Design the body-side half of a toy robot's upper arm. One shape must serve left and right, turned half round about the arm's length: 200,000 a year. Datum: shoulder centre and the arm's mid-plane, where the halves meet.

- The shoulder's opening starts 7.9 down. It is 7.3 deep from the mid-plane and 24.2 fore and aft, with corners bevelled from 7.9 off the centreline at full depth to 3.4 from the mid-plane at front and back. Two 4 mm pegs on the mid-plane, 12.5 down, point inward from front and back to 9.2 from the middle.
- The outer half has 4.4 bosses standing 0.8 proud, 12.8 and 59.6 down, for 2.3 screws from your side, and a 0.8 lip starting 1 mm inside the skin.
- The elbow's axis is 48 down. Its pin is 7.1 across at the mid-plane. The forearm leaves a round of 38.6, 7.85 deep, and swings 80°.
- An 8 × 1.5 rubber ring is squeezed against your elbow face, 7.6 from the mid-plane.

At most 130 N mm passes through.

Serving both sides means that front and back must match, so everything sits symmetrically about the arm's centreline. One ABS injection mould then makes all 200,000.

The upper part is a bar 24 mm deep and 7.2 mm from the mid-plane, with corners bevelled to bear in the shoulder's opening. It runs into a 36 mm round about the elbow, which leaves 1.3 mm to the forearm. The round's face is flat, as the rubber ring rubs on it for friction.

Walls are 1.8 mm. A tube round the elbow's axis carries the pin in a bore of 7.4 mm, opening slightly toward the mid-plane for draft. Two screw wells take the other half's bosses and sink the heads. A 0.95 mm rebate takes its lip, except near the shoulder, where the rim stays plain round the peg holes. Those are 4.1 mm and split by the mid-plane, so they need no slides in the mould.

CAD program (CadQuery, mm):

```python
"""Upper arm inner."""

import math
import cadquery as cq

WALL = 1.8  # of all shells
LEAN = math.tan(math.radians(1.5))  # draft of sculpted faces
TAPER = math.tan(math.radians(0.75))  # draft of bosses, ribs and bores
CLEAR_D = 2.6
BOSS_D = 4.4
WELL_D, WELL_WALL, WELL_FLOOR = 4.8, 1.1, 1.6  # the tube down which a shell screw goes
SPIGOT = 0.8  # how far a boss enters its well's floor
FIT = 0.1  # play of a located moulding, each side
RUN = 0.25  # play of a running moulding
LIP_LAND, REBATE_H = 0.9, 0.95  # a lip on one shell enters a rebate in the other, behind this much of its wall
ELBOW = (0, -48)  # y, z from the shoulder, along the arm
DOME_PEG_Z, DOME_PEG_D = -12.5, 4  # into the upper arm
ARM_DEPTH, ARM_W, ARM_TOP, ARM_END = 12, 7.2, -8, -40
ARM_SCREWS = [(0, -12.8), (0, -59.6)]
BARREL_D = 36
BARREL_W = 7.6
ELBOW_PIN_D = 7


def turned(at, profile):
    """A round solid about "x" through at (y, z); the profile is (diameter, level)."""
    outline = [(profile[0][1], 0), *((level, d / 2) for d, level in profile), (profile[-1][1], 0)]
    return cq.Workplane("XY", origin=(0, *at)).polyline(outline).close().revolve(360, (0, 0, 0), (1, 0, 0))


def post(at, tip, root, d):
    """A drafted post, or the pin that cores a hole: d at its tip, wider toward its root."""
    return turned(at, [(d, tip), (d + 2 * TAPER * abs(root - tip), root)])


def limb(wall=0.0):
    """The straight part of the arm with its draft; with a wall, the room inside it. It reaches a little past its seam."""
    depth, scale, under = ARM_DEPTH - wall, (ARM_W - wall) / ARM_W, 0.3 + 0.1 * (wall + 4)
    side = [
        (-under, 1),
        (3.6 * scale, (ARM_DEPTH - 0.2) / ARM_DEPTH),
        (ARM_W * scale, 8 / ARM_DEPTH),
    ]
    right = [(x, share * (depth - LEAN * x)) for x, share in side]
    left = [(x, -y) for x, y in reversed(right)]

    middle, half = (ARM_TOP + ARM_END) / 2, (ARM_TOP - ARM_END) / 2
    reach = half - wall

    def end(x):
        return reach * (1 - LEAN * x / half)

    ends = [(-2, middle - end(-2)), (10, middle - end(10)), (10, middle + end(10)), (-2, middle + end(-2))]
    drafted = cq.Workplane("XZ", origin=(0, 20, 0)).polyline(ends).close().extrude(40)
    return (
        cq.Workplane("XY", origin=(0, 0, ARM_END - 5))
        .polyline(right + left)
        .close()
        .extrude(ARM_TOP - ARM_END + 10)
        .intersect(drafted)
    )


def upper_arm_body(wall=0.0):
    """The arm and its elbow barrel, from the seam toward +x; with a wall, the room inside them."""
    barrel = turned(ELBOW, [(BARREL_D - 2 * wall, -1), (BARREL_D - 0.4 - 2 * wall, BARREL_W - wall)])
    near_side = cq.Workplane("XY").box(20, 100, 100, centered=(False, True, True)).translate((0, 0, -40))
    return limb(wall).union(barrel).intersect(near_side)


def seam_slab(wall):
    """What the body inside a wall covers of the seam, drawn to the height of the rebate."""
    return (
        cq.Workplane("YZ")
        .add(upper_arm_body(wall).faces("<X").wires())
        .toPending()
        .extrude(REBATE_H)
    )


def rebate():
    """The step in a shell's rim that takes its mate's lip."""
    gap = (
        cq.Workplane("XY")
        .box(6, 40 - 2 * RUN, DOME_PEG_D - DOME_PEG_Z - 2 * RUN)
        .translate((0, 0, (DOME_PEG_Z - DOME_PEG_D) / 2))
    )
    return seam_slab(LIP_LAND).cut(seam_slab(WALL + 0.4)).cut(gap)


def well(at):
    """What is hollow in a well: the seat for the boss, the screw's hole and the way in for its head."""
    floor = SPIGOT + WELL_FLOOR
    return turned(at, [
        (BOSS_D + 2 * FIT + 0.3, -1),
        (BOSS_D + 2 * FIT + 0.3, 0),
        (BOSS_D + 2 * FIT, 0.3),
        (BOSS_D + 2 * FIT, SPIGOT),
        (CLEAR_D, SPIGOT),
        (CLEAR_D, floor),
        (WELL_D, floor),
        (WELL_D + 2 * TAPER * 45, floor + 45),
    ])


def make_upper_arm_inner():
    # the room, with the screw wells and the elbow's bush left standing in it
    room = upper_arm_body(WALL).cut(post(ELBOW, -2, 10, ELBOW_PIN_D + 3.4))
    for at in ARM_SCREWS:
        room = room.cut(post(at, -2, 43, WELL_D + 2 * WELL_WALL))

    shell = upper_arm_body().cut(room).cut(rebate())

    for at in ARM_SCREWS:
        shell = shell.cut(well(at))
    for y in (ARM_DEPTH + 1, 3 - ARM_DEPTH):
        peg_hole = cq.Workplane("XZ", origin=(0, y, DOME_PEG_Z)).circle((DOME_PEG_D + FIT) / 2).extrude(4)
        shell = shell.cut(peg_hole)
    shell = shell.cut(post(ELBOW, BARREL_W + 1, -1, ELBOW_PIN_D + 0.4))

    return shell.mirror("YZ")


result = make_upper_arm_inner()
```
